A floating tunnel robot of about 17 kg is caught and hauled out by a line. Design the point that the line's hook grips.

- It stands on the flat top of a 5 mm aluminium ring, centred 260 mm from the hull's axis.
- Two M4 x 12 screws come up through the ring, 7 mm each side of that centre on a radial line.
- A clamp ring 14 mm high ends 16 mm inboard of the centre. Slots in the ring begin 12 mm to either side of the radial line.
- The hook is of 11 mm stock at most and must swing freely.
- Pull: 300 N, in any direction in the upright radial plane, since the robot hangs tilted.
- Sewage and wet gloves. Five are needed a year.

The pull stays in one plane, so a flat lug set in that plane carries it edgeways. It is 8 mm thick, milled from 6061-T6 and anodised.

A 13 mm eye clears the 11 mm hook. It sits 27.5 mm up, so the hook has 21 mm beneath the hole. The head is 21 mm wide, which leaves 4 mm each side of the eye: about 62 mm² in all, or 5 MPa at 300 N straight up.

A level pull is worse, 300 x 27.5 = 8.3 N m at the ring. The foot is therefore widened to 28 mm, which still clears the clamp ring by 2 mm. The tighter screw then carries about 400 N, little for an M4. The threads are 9 deep and the screws fill 7. Fillets of 2.1 mm ease the step from head to foot, and the edges of both flat faces are rounded by 1 mm for hands and line. That alone would leave the foot's two upper corners sharp across the thickness, where gloves and line meet them too, so they are rounded by 1.2 mm: a little over 1 mm, so that the edges' rounding can run on round them, and within the 1.4 mm that the fillets leave of the step.

The model, in CadQuery:

```python
"""Lifting lug, drawn lying on its side: y points up from the ring's top, x runs along the radial line, and the origin is midway between the screws."""

import cadquery as cq

PITCH = {2: 0.4, 2.5: 0.45, 3: 0.5, 4: 0.7, 5: 0.8}
LUG_W = 21
LUG_T = 8
LUG_EYE = 13
LUG_EYE_Z = 27.5
LUG_EDGE = 1
LUG_FOOT_W, LUG_FOOT_H, LUG_ROOT = 28, 7, 2.1
LUG_CORNER = 1.2  # of the foot, on top; more than LUG_EDGE, so that the edges' rounding can run round it
LUG_SCREW_X, LUG_THREAD = 7, 9


def near(x, y):
    """The upright edges at x and -x."""
    return cq.selectors.NearestToPointSelector((-x, y, 0)) + cq.selectors.NearestToPointSelector((x, y, 0))


def tapped_hole(d, depth):
    """A blind thread at its major diameter, over the rest of its core hole."""
    thread = cq.Workplane("XZ").circle(d / 2).extrude(-depth)
    core = cq.Workplane("XZ").circle((d - PITCH[d]) / 2).extrude(-(depth + 2 * PITCH[d]))
    return thread.union(core)


lug = (
    cq.Workplane("XY", origin=(0, 0, -LUG_T / 2))
    .moveTo(-LUG_FOOT_W / 2, 0)
    .lineTo(LUG_FOOT_W / 2, 0)
    .lineTo(LUG_FOOT_W / 2, LUG_FOOT_H)
    .lineTo(LUG_W / 2, LUG_FOOT_H)
    .lineTo(LUG_W / 2, LUG_EYE_Z)
    .threePointArc((0, LUG_EYE_Z + LUG_W / 2), (-LUG_W / 2, LUG_EYE_Z))
    .lineTo(-LUG_W / 2, LUG_FOOT_H)
    .lineTo(-LUG_FOOT_W / 2, LUG_FOOT_H)
    .close()
    .moveTo(0, LUG_EYE_Z)
    .circle(LUG_EYE / 2)
    .extrude(LUG_T)
)
lug = lug.edges("|Z").edges(near(LUG_W / 2, LUG_FOOT_H)).fillet(LUG_ROOT)
lug = lug.edges("|Z").edges(near(LUG_FOOT_W / 2, LUG_FOOT_H)).fillet(LUG_CORNER)
lug = lug.faces("|Z").edges().fillet(LUG_EDGE)
for x in (-LUG_SCREW_X, LUG_SCREW_X):
    lug = lug.cut(tapped_hole(4, LUG_THREAD).translate((x, 0, 0)))

result = lug
```
